We need the piece that closes the front end of each chassis strut and takes the foot of a lift truck's mast. Take the strut's axis as datum. The strut is a rectangular tube, 76.2 wide and 88.9 high with a 9.5 wall, and it is closed at its other end. The chassis leg's flat top runs 70 mm below the axis, under your piece.

The mast's foot lug comes flat against the front. It is 25.4 thick and has two 17.5 holes, 24 above and 24 below the axis. The mast must come off again for repair, with tools used from the front only. In the worst case the lug pushes back on each strut with 25 kN. Indoor use; 80 a year.

The load is a push, so a flat plate square to the strut carries it face to face, and the screws only hold the mast in place. I cut it from 25.4 mm S355 plate and weld it to the strut.

Nobody can reach a nut inside a closed tube, so the two holes are threaded M16. The plate's thickness gives about one and a half diameters of thread.

At 92.2 wide, it leaves an 8 mm ledge on each side of the strut for a fillet weld. It is 140 high, so its lower edge lands on the leg's top, 70 below the axis, and is welded there too. The push then goes into the leg as well as the strut. The upper half is the same height, which lets the plate go in either way up.

CAD program (FreeCAD, mm):

```python
"""Strut end."""

import FreeCAD as App
import Part
from FreeCAD import Vector

T25 = 25.4
STRUT = (76.2, 88.9, 9.525)
LEG_TOP = 300
STRUT_Z = 370
FOOT_BOLT = 24
SIDES = (-1, 1)


def rect(x0, x1, y0, y1):
    corners = [Vector(x, y, 0) for x, y in ((x0, y0), (x1, y0), (x1, y1), (x0, y1))]
    return Part.Face(Part.makePolygon(corners + corners[:1]))


def centred(width, height):
    return rect(-width / 2, width / 2, -height / 2, height / 2)


def grid(x, y, at=(0, 0)):
    return [(at[0] + i * x, at[1] + j * y) for i in (SIDES if x else (0,)) for j in (SIDES if y else (0,))]


def holes(d, spots, z=(-200, 200)):
    return [Part.makeCylinder(d / 2, z[1] - z[0], Vector(x, y, z[0])) for x, y in spots]


def plate(thickness, sketch, *patterns):
    """A flat plate on z = 0; each pattern is (hole diameter, spots)."""
    part = sketch.extrude(Vector(0, 0, thickness))
    for d, spots in patterns:
        part = part.cut(holes(d, spots))
    return part


def make_strut_end():
    return plate(T25, centred(STRUT[0] + 16, 2 * (STRUT_Z - LEG_TOP)), (16, grid(0, FOOT_BOLT)))


result = make_strut_end()
Part.show(result)
```
